Please design the body that holds the main air valve of a diaphragm pump. Its bore stands upright; Z is measured from mid-height.

A steel sleeve 16.9 across and 66 long goes in from one end, carrying 1.5 O-rings on 14.6 roots at Z ±5, ±15 and ±25. Supply crosses from front to rear at Z 0. Behind, a gasket leads chamber air away at ±10 and exhaust at ±20, and brings signal air in at ±30. Passages are about 3 wide.

A cap closes each end from Z 34.2 to 42.1. It has a 16.6 spigot with a 1.5 O-ring and an 18.8 flange from 39.6 outward, and a DIN 472 19 × 1 circlip holds it. Between it and the sleeve's end, a ring of 11 to 15.5, a slotted rubber bumper 17.4 across and 1.5 thick is squeezed by 0.3. Four 6.35 bolts run front to rear at ±14.25 across and Z ±22.25.

Filtered air at 7 bar pushes each cap out with 198 N. Wash-down outside. 8,000 a year.

The ports and bolt holes all run front to rear, so a moulding in glass-filled PP forms them directly, with cored faces for even walls. The bore can't stay as moulded: 0.5° of draft over 47.5 would change its diameter by 0.8, against an O-ring squeeze of 0.3. It is finished on a lathe to 17, with ramped reliefs 0.4 deep at the ports so that the sleeve's O-rings slide past.

Each mouth opens to 19 for the cap's O-ring, behind a 15° lead-in. On its way the ring, 19.6 across, swells into the 20 mm circlip groove. That groove's inner flank is therefore a 20° ramp, rounded into the seat, because a square edge would cut the ring. The outer flank stays square and bears the clip. To the air's 198 N the bumper, squeezed by a fifth, adds roughly 150 N: about 1.7 MPa, for rubber of 70 Shore A, on 90 mm². Together, 348 N on 30.6 mm² is 11 MPa, which glass-filled PP bears. The barrel is 25.4 across, which leaves 2.7 of wall at the groove.

CAD program (FreeCAD, mm):

```python
"""Valve body."""

import FreeCAD as App
import Part
from FreeCAD import Vector
from math import asin, atan2, cos, degrees, hypot, radians, sin, sqrt, tan

DRAFT = 0.6
SLOPE = tan(radians(DRAFT))
BOLT_X, BOLT_Z, BOLT_HOLE, LOBE_R, WAIST, PEAK = 14.25, 22.25, 6.8, 7, 16.5, 35.5
CHANNEL = 3
BODY_T, BARREL_D, BARREL_END = 29.4, 25.4, 47.5
PORT_STEP = 10
SIGNAL_Z = 30
BODY_BORE = 17
MOUTH_D, MOUTH_Z, CLIP_Z, CLIP_GROOVE, CLIP_W = 19, 37.2, 42, 20, 1.1  # DIN 472, 19 x 1
MOUTH_LEAD, MOUTH_ANGLE = 1.5, 15  # lead-in for the end cap's O-ring
RAMP_ANGLE, RAMP_R = 20, 1  # the circlip groove's inner flank bears no load: it slopes and is rounded, to lead the O-ring on into its seat
PILOT_STEP = 6
BOLTS = [(x, z) for x in (-BOLT_X, BOLT_X) for z in (-BOLT_Z, BOLT_Z)]
HALF = BODY_T / 2


def tangent_arc(start, along, end):
    """The arc that leaves its start in the given direction and runs to its end."""
    chord = end - start
    lean = along / along.Length + chord / chord.Length
    return Part.Arc(start, start + lean * (chord.Length / lean.Length**2), end).toShape()


def drafted(root, tip):
    """The solid between two parallel outlines, given as matching lists of edges."""
    faces = [Part.Face(Part.Wire(Part.sortEdges(edges)[0])) for edges in (root, tip)]
    for low, high in zip(root, tip):
        a, b = low.valueAt(low.FirstParameter), low.valueAt(low.LastParameter)
        c, d = high.valueAt(high.FirstParameter), high.valueAt(high.LastParameter)
        if isinstance(low.Curve, Part.Circle):
            sweep = degrees(low.LastParameter - low.FirstParameter)
            faces.append(Part.makeLine(a, c).revolve(low.Curve.Center, low.Curve.Axis, sweep))
        else:
            faces.append(Part.Face(Part.makePolygon([a, b, d, c, a])))
    return Part.makeSolid(Part.Shell(faces))


def stack_outline(y, inset):
    """The body's six-cornered outline: a lobe round each bolt, and a peak at top and bottom."""
    rise = PEAK - BOLT_Z
    angle = atan2(rise, BOLT_X) - asin(LOBE_R / hypot(BOLT_X, rise))
    lobe_r = LOBE_R - inset
    touch_x, touch_z = BOLT_X + lobe_r * sin(angle), BOLT_Z + lobe_r * cos(angle)
    # the waist runs into each lobe through a 2 mm fillet
    dx = WAIST + 2 - BOLT_X
    dz = sqrt((LOBE_R + 2) ** 2 - dx**2)
    share = lobe_r / (LOBE_R + 2)
    lobe_x, lobe_z = BOLT_X + dx * share, BOLT_Z - dz * share
    waist_x, waist_z = WAIST - inset, BOLT_Z - dz
    edges = []
    for sx in (1, -1):
        edges.append(Part.makeLine(Vector(sx * waist_x, y, -waist_z), Vector(sx * waist_x, y, waist_z)))
        for sz in (1, -1):
            waist = Vector(sx * waist_x, y, sz * waist_z)
            lobe = Vector(sx * lobe_x, y, sz * lobe_z)
            touch = Vector(sx * touch_x, y, sz * touch_z)
            peak = Vector(0, y, sz * (PEAK - inset / cos(angle)))
            edges += [
                tangent_arc(waist, Vector(0, 0, sz), lobe),
                tangent_arc(touch, touch - peak, lobe),
                Part.makeLine(touch, peak),
            ]
    return edges


def channel_side(points, y, inset, radius=3):
    """The ends of the straight runs along a channel's right-hand side."""
    points = [Vector(x, y, z) for x, z in points]
    bends = [(q - p).getAngle(r - q) for p, q, r in zip(points, points[1:], points[2:])]
    trims = [0, *[radius * tan(bend / 2) for bend in bends], 0]
    side = []
    for i, (start, end) in enumerate(zip(points, points[1:])):
        along = (end - start) / (end - start).Length
        right = Vector(along.z, 0, -along.x) * (CHANNEL / 2 - inset)
        side += [start + along * trims[i] + right, end - along * trims[i + 1] + right]
    return side


def channel_outline(points, y, inset):
    """The outline of a round-ended channel through the points, drawn in by the inset."""
    side = channel_side(points, y, inset) + channel_side(points[::-1], y, inset)
    edges = []
    for start, end, bend in zip(side[::2], side[1::2], side[2::2] + side[:1]):
        edges += [Part.makeLine(start, end), tangent_arc(end, end - start, bend)]
    return edges


def slot(depth, *points):
    """A single channel through the points, cut from the rear."""
    return drafted(channel_outline(points, HALF, 0), channel_outline(points, HALF - depth, depth * SLOPE))


def channel(depth, *points):
    """An air channel through the points, cut from the rear, and its twin half a turn away."""
    one = slot(depth, *points)
    return one.fuse(one.rotated(Vector(0, 0, 0), Vector(0, 1, 0), 180))


def pocket_outline(inset):
    """The front pockets' outline, clear of the bolts, drawn in by the inset."""
    slope = (PEAK - 3 - BOLT_Z - 4.5) / BOLT_X
    peak = PEAK - 3 - inset * hypot(1, slope)
    side = WAIST - 3 - inset
    inner = BOLT_X - 11.6 / 2 - inset
    low, high = BOLT_Z - 11.6 / 2 - inset, BOLT_Z + 11.6 / 2 + inset
    corner = [(side, low), (inner, low), (inner, high), ((peak - high) / slope, high)]
    half = corner + [(0, peak)] + [(-x, z) for x, z in reversed(corner)]
    return half + [(-x, -z) for x, z in half]


def boss_outline(inset):
    """The outline of the supply port's boss, let out by the inset."""
    x, z = 18 / 2 + inset, 8 / 2 + inset
    return [(-x, -z), (x, -z), (x, z), (-x, z)]


def front_pockets(depth):
    """The pockets in the front, around the boss of the supply port."""
    solids = []
    for outline in (pocket_outline, boss_outline):
        wires = []
        for y, inset in ((-HALF, 0), (depth - HALF, depth * SLOPE)):
            points = [Vector(x, y, z) for x, z in outline(inset)]
            wires.append(Part.makePolygon(points + points[:1]))
        solids.append(Part.makeLoft(wires, True, True))
    pockets, boss = solids
    return pockets.cut(boss)


def bolt_pin():
    """A bolt hole along Y, narrowest on y = 0."""
    r = BOLT_HOLE / 2
    wide = r + HALF * SLOPE
    points = [(0, -HALF), (wide, -HALF), (r, 0), (wide, HALF), (0, HALF), (0, -HALF)]
    profile = Part.Face(Part.makePolygon([Vector(x, y, 0) for x, y in points]))
    return profile.revolve(Vector(0, 0, 0), Vector(0, 1, 0), 360)


def relief(bore, depth, flat, reach):
    """The ramped groove at a port, over which a sleeve's O-rings pass without meeting an edge."""
    return [(bore / 2, -reach), (bore / 2 + depth, -flat), (bore / 2 + depth, flat), (bore / 2, reach)]


def barrel(radius):
    """A cylinder along Z, as long as the body."""
    return Part.makeCylinder(radius, 2 * BARREL_END, Vector(0, 0, -BARREL_END))


def valve_moulding():
    channels = []
    for points in (
        # The first two carry signal air to Z ±30 and the pilot valve's exhaust to Z ±20; the others only core the walls.
        ((-PILOT_STEP, 0), (-PILOT_STEP, SIGNAL_Z - PILOT_STEP), (0, SIGNAL_Z)),
        ((2 * PILOT_STEP, 0), (2 * PILOT_STEP, 13), (5, 2 * PORT_STEP), (2, 2 * PORT_STEP)),
        ((-12, 5), (-12, 14)),
        ((0, 5), (6, 5)),
        ((0, 15), (2, 15)),
        ((2.5, 25), (6, 28), (10.2, 28)),
        ((-8.4, 28.2), (-10.2, 28)),
    ):
        channels.append(channel(HALF - 1.5, *points))
    coring = front_pockets(HALF - 1.5).multiFuse(channels)
    coring = coring.cut(barrel(BODY_BORE / 2 + 2.7))

    # widest on the mould's parting
    front = drafted(stack_outline(0, 0), stack_outline(-HALF, HALF * SLOPE))
    body = front.fuse(front.mirror(Vector(0, 0, 0), Vector(0, 1, 0)))
    body = body.fuse(barrel(BARREL_D / 2))
    reach = BARREL_D / 2 + 0.5
    around = App.BoundBox(-reach, -reach, -PEAK - 1, reach, reach, PEAK + 1)
    body = body.makeFillet(1.2, [edge for edge in body.Edges if around.isInside(edge.BoundBox)])

    body = body.cut(coring)
    for x, z in BOLTS:
        body = body.cut(bolt_pin().translated(Vector(x, 0, z)))

    depth = HALF - 2
    supply_slot = slot(depth, (-4.5, 0), (4.5, 0)).rotated(Vector(0, 0, 0), Vector(0, 0, 1), 180)
    chamber_slots = channel(depth, (0, PORT_STEP), (PILOT_STEP, PORT_STEP))
    exhaust_slots = channel(depth, (0, 2 * PORT_STEP), (5, 2 * PORT_STEP))
    body = body.cut(supply_slot).cut(chamber_slots).cut(exhaust_slots)
    pin_r = (CHANNEL - 0.4) / 2
    for z in (-SIGNAL_Z, 0, SIGNAL_Z):
        body = body.cut(Part.makeCone(pin_r, pin_r - depth * SLOPE, depth, Vector(0, HALF, z), Vector(0, -1, 0)))
    return body


RELIEF_R = BODY_BORE / 2 + 0.4
BODY_PORTS = [(r, i * PORT_STEP + z) for i in range(4) for r, z in relief(BODY_BORE, 0.4, 1.7, 2.9)][2:-2]
RAMP_Z = CLIP_Z - (CLIP_GROOVE - MOUTH_D) / 2 / tan(radians(RAMP_ANGLE))
RAMP_TRIM = RAMP_R * tan(radians(RAMP_ANGLE / 2))

ramp_start = (MOUTH_D / 2, RAMP_Z - RAMP_TRIM)
ramp_end = (MOUTH_D / 2 + RAMP_TRIM * sin(radians(RAMP_ANGLE)), RAMP_Z + RAMP_TRIM * cos(radians(RAMP_ANGLE)))
seat = [*BODY_PORTS, (RELIEF_R, MOUTH_Z), (MOUTH_D / 2, MOUTH_Z), ramp_start]
mouth = [
    ramp_end,
    (CLIP_GROOVE / 2, CLIP_Z),
    (CLIP_GROOVE / 2, CLIP_Z + CLIP_W),
    (MOUTH_D / 2, CLIP_Z + CLIP_W),
    (MOUTH_D / 2, BARREL_END - MOUTH_LEAD),
    (MOUTH_D / 2 + MOUTH_LEAD * tan(radians(MOUTH_ANGLE)), BARREL_END),
    (0, BARREL_END),
]
upper = Part.Wire([
    *Part.makePolygon([Vector(r, 0, z) for r, z in seat]).Edges,
    tangent_arc(Vector(ramp_start[0], 0, ramp_start[1]), Vector(0, 0, 1), Vector(ramp_end[0], 0, ramp_end[1])),
    *Part.makePolygon([Vector(r, 0, z) for r, z in mouth]).Edges,
])
lower = upper.mirror(Vector(0, 0, 0), Vector(0, 0, 1))
middle = BODY_PORTS[0][1]
profile = [
    *upper.Edges,
    *lower.Edges,
    Part.makeLine(Vector(RELIEF_R, 0, -middle), Vector(RELIEF_R, 0, middle)),
    Part.makeLine(Vector(0, 0, -BARREL_END), Vector(0, 0, BARREL_END)),
]
bore = Part.Face(Part.Wire(Part.sortEdges(profile)[0])).revolve(Vector(0, 0, 0), Vector(0, 0, 1), 360)

result = valve_moulding().cut(bore).removeSplitter()
Part.show(result)
```
